- The plate links a feed nut to a joint servo, so that the servo moves when the screw turns.
- Datum: the servo's axis, and the side face that the plate lies on. "Back" is toward the screw's drive.
- Servo: M2.5 threads 4 and 36 mm back, 8 mm either side of the centre line.
- Nut: centred 76.5 mm back and 11.25 mm above the face. Body 13 mm wide and 10 mm long; two opposite 4.95 mm trunnions across the screw, ending 12 mm from its axis. It must float 0.5 mm each way across the screw.
- End stops: rubber faces 56 mm apart along the screw. Travel is 45 mm, plus 0.5 mm at each end.
- A fixed wall with its edge 4.75 mm above the face passes over everything from 20 to 70 mm back. Keep 1.5 mm clear of it.
- Thrust: 140 N both ways.
- Dry indoor use; eight per year.

The thrust acts above the plate, so the plate bends: 140 N × 9.75 mm = 1,365 N mm. A 25 × 3 mm section lets the nut end move 1,365 × 40.5² / (2 × 71,000 × 56) = 0.28 mm, inside the 0.5 mm float. Three millimetres also keeps 1.75 mm from the passing wall.

Plate and yoke are milled from one piece of 7075-T6, so there is no joint to work loose as the drive reverses. Two cheeks start 7 mm from the screw's axis, which leaves the nut its side play. Their slots are 5 mm wide and open at the top, so the nut drops in. The slot floor leaves 0.5 mm under the trunnions.

The cheeks are 10 mm long: 56 less 46 mm of movement. The servo screws 36 mm back are countersunk, because a 1.4 mm button head would leave only 0.35 mm under the wall.

The part in CadQuery (millimetres):

```python
"""Nut plate."""

import cadquery as cq

LINK = 145  # servo's axis to a reference axis behind the screw's drive, slide run in
OVERTRAVEL = 0.5  # from each working limit to its rubber buffer
CLEAR = {2: 2.2, 2.5: 2.7, 3: 3.4}
SINK = {2.5: 5.6, 3: 6.8}  # countersinks for ISO 10642
BOTH = (-1, 1)

JOINT_WIDTH = 33.5  # Dynamixel X540 envelope
JOINT_SIDE = [(x, s * 8) for x in (-4, -36) for s in BOTH]
FRONT_WALL = 60  # from that reference axis to the zero of all places along the screw
THRUST_W = 7
THRUST_AT = -6.5
THRUST_END = THRUST_AT + THRUST_W
NUT_L = 10
NUT_HALF = 6.5
TRUNNION = 5
NUT_FLOAT = 0.5  # each way across the screw
BUFFER_T = 1
NEAR_WALL = THRUST_END + 1.5
NUT_AT = NEAR_WALL + BUFFER_T + OVERTRAVEL + NUT_L / 2
PLATE_T = 3
FRONT_SCREW = 28  # from the servo's centre line to the screw's axis
PLATE_HALF = 12.5
FORK_HALF = 16
PLATE_NOSE = 4
FRONT_NUT_X = FRONT_WALL + NUT_AT - LINK
CHEEK_FROM, CHEEK_RISE = NUT_HALF + NUT_FLOAT, 2
SLOT_DEPTH = CHEEK_RISE + TRUNNION / 2 + NUT_FLOAT
TOP = FRONT_SCREW - JOINT_WIDTH / 2 + CHEEK_RISE

plate_back = FRONT_NUT_X - NUT_L / 2
plate = (
    cq.Workplane("XY", origin=(plate_back, 0, 0))
    .box(PLATE_NOSE - plate_back, 2 * PLATE_HALF, PLATE_T, centered=(False, True, False))
    .edges("|Z and >X")
    .fillet(2)
)

cheeks = (
    cq.Workplane("XY")
    .pushPoints([(FRONT_NUT_X, s * (CHEEK_FROM + PLATE_HALF) / 2) for s in BOTH])
    .rect(NUT_L, PLATE_HALF - CHEEK_FROM)
    .extrude(TOP)
)

trunnion_slot = (
    cq.Workplane("XY", origin=(FRONT_NUT_X, 0, TOP - SLOT_DEPTH))
    .box(TRUNNION, 2 * FORK_HALF, SLOT_DEPTH, centered=(True, True, False))
)

result = (
    plate.union(cheeks)
    .cut(trunnion_slot)
    .copyWorkplane(cq.Workplane("XY", origin=(0, 0, PLATE_T)))
    .pushPoints(JOINT_SIDE[:2])
    .hole(CLEAR[2.5])
    .copyWorkplane(cq.Workplane("XY", origin=(0, 0, PLATE_T)))
    .pushPoints(JOINT_SIDE[2:])  # these pass under the fixed wall
    .cskHole(CLEAR[2.5], SINK[2.5], 90)
)
```
